The outer part of a prosthetic little finger touches the object and is bent by a link. It should end 35 to 45 mm beyond its hinge. One hand has one; 12 hands are built a year.

Datum: the hinge axis; x across, y backward, z toward the tip.
- Hinge: a tongue from x -3.4 to 5, round at 3 mm radius, with a 3.2 mm hole. A tooth on it stops the open tip: in that position it reaches back to y 3.8, with its face at z 2.4. The hinge pin is 3.04 mm thick and must stay fast in the fingertip.
- Link: 3 mm thick, centred on x -1.8, with an eye of 2.5 mm radius on a 2 mm steel pin at (y -3.9, z 5.6), also fast in the fingertip.
- Travel against the first segment: 30 to 108 degrees of bend.
- That segment is 16.4 mm across, centred 4 mm in front of the hinge; its rim lies 10.5 mm below it.
- The next finger's side is at x 11.3, and the hinge pin's head needs 2.5 mm of that.
- Loads: 10 N sideways at the end; up to about 36 N on the pad when forced open.

Both pins must be held on either side of the moving parts, so the root is a fork. It is 14 mm wide. Round the hinge its cheeks are 3.4 and 1.8 mm thick, because the tongue sits off centre.

I print it in PETG on its back, so that the fork's running faces stand upright and come out clean. Both pin holes are reamed right through: 3.0 mm for the hinge pin, which is 0.04 mm thicker, and 1.98 mm for the steel pin.

The pocket inside follows what moves there. It has room for the tongue over the whole travel, a narrower slot for the link's eye, and a flat 2.5 mm beyond the hinge on which the tongue can stop the open tip. The root is also cut back where the first segment's rim comes close in the fist.

Beyond the fork the finger carries on as two lengths with a fixed bend of 28 degrees between them, and ends about 40 mm from the hinge. That bend curls the end round an object without a third joint.

CAD program (FreeCAD, mm):

```python
"""Little fingertip."""

import math
import FreeCAD as App
import Part
from FreeCAD import Vector

RUN = 0.2  # side play between printed pieces
DOWEL_D, DOWEL_PRESS = 2, 0.02  # the steel pins on which the links turn; the hole for the ISO 2338 dowel in the fingertip is reamed so much smaller
FINGERS = {
    "little": (-51, -11, 39, 0, -1, 0.8),
    "ring": (-31.5, -11, 41, 15, 1, 1),
    "middle": (-8.5, -7.5, 43, 15, -1, 1),
    "index": (14.5, -7.5, 40, 15, 1, 1),
}
OPEN, CLOSED = -5, 75
ANCHOR = (5.4, 4)  # the link's fixed pin
SLEEVE_D = 16.4
SLEEVE_GAP = 10.5
JOINT_Y, TONGUE_R, TONGUE_FRONT = 4, 3, 3.2
TONGUE_X = (-3.4, 5)
TONGUE_ROOT = 1.6
TIP_CEILING = 2.5
PIN_D = 3
LINK_X, LINK_T, LINK_W = -1.8, 3, 3  # straight from pin to pin, so it is only pulled, with 10 MPa in the fist
LINK_EYE_R = 2.5
TIP_OPEN, TIP_CRANK, TIP_CRANK_ANGLE = 30, 6.8, 35  # the tip's bend when open; the link's pin from the joint
TIP_W, TIP_FORK, TIP_ROOT_R, TIP_HEEL = 14, 10.4, 4, (-9.4, -2.2)
TIP_MIDDLE = ((-4.5, -2.85, 13.9, TIP_W, 1.2), (11, -2.2, 12, TIP_W, 1.6))  # z, y, height, width, corner
TIP_CREASE, TIP_BEND = (-2.55, 26.5), 28
TIP_END = ((0, 0, 10.3, 12.4, 2.2), (6, 0.7, 11.8, 12.2, 3.4), (13, 0.9, 11.6, 11.8, 4), (19, 1.8, 9.6, 11, 4), (22.6, 2.9, 6.4, 8.8, 3), (24, 3.4, 2.8, 5, 1.3))


def turned(point, angle):
    """A point (y, z) after a bend toward the palm."""
    c, s = math.cos(math.radians(angle)), math.sin(math.radians(angle))
    return (point[0] * c - point[1] * s, point[0] * s + point[1] * c)


def plus(a, b, k=1):
    return tuple(p + k * q for p, q in zip(a, b))


def heading(a, b):
    """The bend that lays z from a to b."""
    return math.degrees(math.atan2(a[0] - b[0], b[1] - a[1]))


TIP_LINK_PIN = turned((0, TIP_CRANK), TIP_CRANK_ANGLE)


def link_ends(name, bend=OPEN, tip=TIP_OPEN):
    """The link's two pins, seen from the first segment."""
    return turned(ANCHOR, -bend), plus((JOINT_Y, FINGERS[name][2]), turned(TIP_LINK_PIN, tip))


def crank_angle(joint, anchor, crank, link):
    reach = math.dist(joint, anchor)
    return heading(joint, anchor) % 360 - math.degrees(math.acos((reach**2 + crank**2 - link**2) / (2 * reach * crank)))


def tip_bend(name, bend):
    """The tip's bend against the first segment, as the link sets it."""
    return crank_angle((JOINT_Y, FINGERS[name][2]), turned(ANCHOR, -bend), TIP_CRANK, math.dist(*link_ends(name))) - TIP_CRANK_ANGLE


def cross_cylinder(y, z, r, x, width):
    """A cylinder along x."""
    return Part.makeCylinder(r, width, Vector(x, y, z), Vector(1, 0, 0))


def outline(points, x, width):
    """A prism along x on a polygon of points (y, z)."""
    corners = [Vector(x, y, z) for y, z in points]
    return Part.Face(Part.makePolygon(corners + corners[:1])).extrude(Vector(width, 0, 0))


def section(frame, z, y, high, wide, corner):
    """A rounded rectangle at height z of the frame."""
    edges = []
    a, b = wide / 2 - corner, high / 2 - corner
    d = corner * math.sqrt(0.5)
    start = Vector(-a, y - b - corner, 0)
    for sx, sy in ((1, -1), (1, 1), (-1, 1), (-1, -1)):
        cx, cy = sx * a, y + sy * b
        flat, side = Vector(cx, cy + sy * corner, 0), Vector(cx + sx * corner, cy, 0)
        first, last = (flat, side) if sx * sy < 0 else (side, flat)
        edges.append(Part.LineSegment(start, first).toShape())
        edges.append(Part.Arc(first, Vector(cx + sx * d, cy + sy * d, 0), last).toShape())
        start = last
    wire = Part.Wire(edges)
    wire.Placement = frame * App.Placement(Vector(0, 0, z * length if z > 0 else z), App.Rotation())
    return wire


length = FINGERS["little"][5]

closed = max(tip_bend(name, CLOSED) for name in FINGERS)
stem = lambda y, z: turned((y, z), -closed)  # a point of the sleeve, seen from the closed tip
crease = App.Placement(Vector(0, TIP_CREASE[0], TIP_CREASE[1] * length), App.Rotation(Vector(1, 0, 0), TIP_BEND))

middle = Part.makeLoft([section(App.Placement(), *r) for r in TIP_MIDDLE] + [section(crease, *TIP_END[0])], True, True)
end = Part.makeLoft([section(crease, *r) for r in TIP_END], True, False, False, 8)
tip = middle.fuse(end).removeSplitter()

# the root: round behind the joint, with a heel in front
root = outline([(10, 0), (0, 0), (-0.9, -TIP_ROOT_R + 0.1), TIP_HEEL, (-12, TIP_HEEL[1] + 2), (-12, -8), (10, -8)], -TIP_W, 2 * TIP_W)
tip = tip.cut(root.cut(cross_cylinder(0, 0, TIP_ROOT_R, -TIP_W - 1, 2 * TIP_W + 2)))

# the fork
front = TONGUE_FRONT - JOINT_Y - 0.3
fork = outline([stem(front, 0), stem(front, -15), (-14, -8), (-1, -8)], -TIP_FORK / 2, TIP_FORK)
tip = tip.cut(fork.cut(cross_cylinder(0, 0, TIP_ROOT_R - 0.3, -TIP_FORK / 2 - 1, TIP_FORK + 2)))

# room for the tongue
x, width = TONGUE_X[0] - RUN, TIP_FORK / 2 - TONGUE_X[0] + RUN
tip = tip.cut(cross_cylinder(0, 0, TONGUE_R + 0.4, x, width))
tip = tip.cut(outline([(8, TIP_CEILING), (0, TIP_CEILING), stem(front, 0), stem(front, -3), stem(TONGUE_ROOT - JOINT_Y - 0.3, -SLEEVE_GAP), stem(front, -15), (-14, -8), (8, -8)], x, width))
tip = tip.removeSplitter()

# and for the link
half = LINK_EYE_R + 0.4
x, width = LINK_X - LINK_T / 2 - 0.3, LINK_T + 0.6
tip = tip.cut(cross_cylinder(*TIP_LINK_PIN, half, x, width))
tip = tip.cut(outline([plus(TIP_LINK_PIN, turned(p, -a)) for p, a in (((-half, 0), closed + 4), ((-half, -14), closed + 4), ((half, -14), TIP_OPEN - 6), ((half, 0), TIP_OPEN - 6))], x, width))
tip = tip.cut(outline([turned(p, TIP_CRANK_ANGLE) for p in ((-LINK_W / 2, 0), (LINK_W / 2, 0), (LINK_W / 2, TIP_CRANK), (-LINK_W / 2, TIP_CRANK))], x, width))  # open to the tongue's room
tip = tip.removeSplitter()

# relief for the sleeve's rim in the fist
rim = Part.makeCylinder(SLEEVE_D / 2 + 0.2, 6, Vector(0, -JOINT_Y, 0.3 - SLEEVE_GAP - 6))
tip = tip.cut(rim.rotated(Vector(0, 0, 0), Vector(1, 0, 0), -closed))

for y, z, d in ((0, 0, PIN_D), (*TIP_LINK_PIN, DOWEL_D - DOWEL_PRESS)):
    tip = tip.cut(cross_cylinder(y, z, d / 2, -TIP_W, 2 * TIP_W))

result = tip.removeSplitter()
Part.show(result)
```
